- Job: gives a robotic mower's drive wheel its grip on wet grass, forwards and in reverse, without tearing the turf in tight turns.
- Sits on a glass-filled polypropylene rim 34 mm wide, 200 mm across at the inner face and 199.3 mm at the outer.
- The axle runs 110 mm above hard ground, which fixes the rolling radius.
- Carries 32 N in normal running, and up to 108 N if the whole mower rests on one wheel.
- Pulls up to 41 N at the ground (4.5 N m at 110 mm).
- Outdoors all season: sun, water, soil, clippings.
- 60,000 a year, two to a mower.

The tyre must not creep round the rim, so TPE is moulded straight onto the wheel. The bond covers about 21,000 mm², and 41 N of pull is nothing to it. No groove or glue is needed.

The band is about 6 mm thick and slightly crowned, 106 mm in radius at the middle and 105.5 at the edges. Lugs stand 4 mm above it to reach the 110 mm rolling radius. Each tapers from about 5 mm at the tread to 3.6 at the tip, the same on both flanks, so it grips alike in both directions.

There are thirteen lugs a side, with the two rows offset by half a pitch. One lug therefore comes down about every 27 mm, and the wheel runs more smoothly than with full-width bars.

The mould parts round the middle of the tread. Each row starts at that line and narrows towards its own side, so both halves draw without slides.

The part in CadQuery (millimetres):

```python
"""Tyre. The axle lies along z, with the origin at the middle of the width; +z points to the wheel's outer face."""

import math
import cadquery as cq

WHEEL_R = 110
WHEEL_HALF = 17
TREAD_R = 106
RIM_R = 100
LUGS = 13


def slope(degrees):
    return math.tan(math.radians(degrees))


RIM_DRAFT = 0.6

half = WHEEL_HALF
result = (
    cq.Workplane("XZ")
    .polyline([
        (RIM_R, -half),
        (TREAD_R - 0.5, -half),
        (TREAD_R, 0),
        (TREAD_R - 0.5, half),
        (RIM_R - 2 * half * slope(RIM_DRAFT), half),
    ])
    .close()
    .revolve(360, (0, 0, 0), (0, 1, 0))
)

lug = [(TREAD_R - 2, -3), (WHEEL_R, -1.8), (WHEEL_R, 1.8), (TREAD_R - 2, 3)]
lug_profile = cq.Sketch().polygon(lug + lug[:1]).vertices(">X").fillet(0.8)
upper_lug = cq.Workplane("XY").placeSketch(lug_profile).extrude(half - 0.5, taper=1)
lower_lug = upper_lug.mirror("XY")

for k in range(LUGS):
    result = result.union(upper_lug.rotate((0, 0, 0), (0, 0, 1), 360 * k / LUGS - 90))
    result = result.union(lower_lug.rotate((0, 0, 0), (0, 0, 1), 360 * (k + 0.5) / LUGS - 90))
```
